This piece encloses the front and top of a machine's control cabinet and carries the operator's controls. The datum is the frame's lower front corner on the left: X across, Y back, Z up.

- The frame rises upright to Z 643, leans back 30 degrees from vertical to Z 905, then runs level to Y 720, where a 2 mm rear panel is covered.
- Width: X 0 to 335. A 50 mm frame tube lies behind X 0 to 50.
- From X 50 on, a sill 50 mm high stands 5 mm proud of the frame.
- A trap collar, 76.1 mm across, passes the front at X 167.5, Z 280, and an M16 vent at X 167.5, Z 452.
- Controls: touch screen (body 178 x 138, M4 screws at 194 x 120) under a 250 x 210 window (M4 at 234 x 160); two buttons, an emergency stop and an isolator for 22.3 mm holes; a 50 mm gauge.
- Splashed daily with salty water. 60 a year.

One sheet can follow the whole outline, with no seam on the faces that get splashed. I use 2 mm stainless 304, laser cut flat with every opening and then bent twice, at the knee and at the brow, with a 2 mm inside radius. It is welded to the frame.

The sloping face is 302 mm long and faces a standing operator, so the controls go there. The window takes 210 mm of it. Buttons, stop and gauge share one row 40 mm above the knee, which leaves 8 mm between the stop's 60 mm bezel and the window. This group is centred at X 192.5, midway between the frame tube and the right edge, so bodies and nuts clear the tube.

The isolator sits on the upright front, above vent and trap. The lower edge is cut away 50 mm high from X 50 on, to pass over the proud sill. The top runs 2 mm past the frame and covers the rear panel's edge.

CAD program (OpenSCAD, mm):

```openscad
// Console. The brief's datum, the frame's lower front left corner, lies at X 335, Y -315, Z 150 here.

$fn = 96;

function grid(x, y, cx = 0, cy = 0) = [for (i = [-1, 1], j = [-1, 1]) [cx + i * x, cy + j * y]];

TUBE = 50;
// the frame's left side (X), front and rear (Y)
SPAN = 335;
FRONT = -315;
REAR = 405;
CASTOR_H = 130;
PAD_T = 20;
BASE = CASTOR_H + PAD_T;
END = 670;
KNEE = 793;
TOP = 1055;
SLOPE = 30;
SHEET = 2;
FASCIA_L = (TOP - KNEE) / cos(SLOPE);
BROW = FRONT + FASCIA_L * sin(SLOPE);
MID = (SPAN + END) / 2;
PANEL_X = (SPAN + TUBE + END) / 2;
ISOLATOR_Z = 704;
VENT_Z = 602;
SIGHT_Z = 430;
BUTTON_HOLE = 22.3; // IEC 60947-5-1 mounting hole
GAUGE_HOLE = 50.5;
GLAND_HOLE = 16.5;
ROW = 40;
// on the fascia
BUTTONS = [[-108, ROW], [108, ROW]];
STOP_AT = [-48, ROW];
GAUGE_AT = [48, ROW];
SCREEN_V = 183;
SCREEN_CUT = [180, 140];
SCREEN_R = 3;
SCREEN_SCREWS = grid(97, 60, 0, SCREEN_V);
WINDOW_SCREWS = grid(117, 80, 0, SCREEN_V);
FASCIA_HOLES = [
    [BUTTON_HOLE, concat(BUTTONS, [STOP_AT])],
    [GAUGE_HOLE, [GAUGE_AT]],
    [4.5, concat(SCREEN_SCREWS, WINDOW_SCREWS)],
];
FRONT_HOLES = [[ISOLATOR_Z, BUTTON_HOLE], [VENT_Z, GLAND_HOLE], [SIGHT_Z, 76.3]];
FACE = FRONT - SHEET;

MARGIN = 10; // the section runs on past the sheet's ends, then is trimmed
eps = 0.1;

// outer faces of the sheet
module fore() {
    translate([0, FACE, 0]) rotate([90, 0, 0]) children();
}

module fascia() {
    translate([PANEL_X, FRONT, KNEE])
        rotate([90 - SLOPE, 0, 0])
            translate([0, 0, SHEET]) children();
}

// cuts a 2D shape through the sheet, from its outer face
module cut_sheet() {
    translate([0, 0, -SHEET - eps])
        linear_extrude(SHEET + 2 * eps) children();
}

// space behind the sheet, set back by the inside bend radius
module core() {
    offset(delta = -SHEET)
        polygon([
            [FRONT, BASE - MARGIN], [FRONT, KNEE], [BROW, TOP],
            [REAR + SHEET + MARGIN, TOP], [REAR + SHEET + MARGIN, BASE - MARGIN],
        ]);
}

module profile() {
    intersection() {
        // bends of the sheet, outside and inside
        difference() {
            offset(r = 2 * SHEET) core();
            offset(r = SHEET) core();
        }
        translate([FACE - MARGIN, BASE])
            square([REAR + SHEET - FACE + MARGIN, TOP + SHEET - BASE + MARGIN]);
    }
}

module console() {
    difference() {
        translate([SPAN, 0, 0])
            rotate([90, 0, 90])
                linear_extrude(END - SPAN) profile();

        fore() cut_sheet() {
            translate([SPAN + TUBE + END / 2, BASE])
                square([END, 2 * TUBE], center = true);
            for (h = FRONT_HOLES)
                translate([MID, h[0]]) circle(d = h[1]);
        }

        fascia() cut_sheet() {
            for (h = FASCIA_HOLES, at = h[1])
                translate(at) circle(d = h[0]);
            translate([0, SCREEN_V])
                offset(r = SCREEN_R)
                    square([SCREEN_CUT[0] - 2 * SCREEN_R, SCREEN_CUT[1] - 2 * SCREEN_R], center = true);
        }
    }
}

console();
```
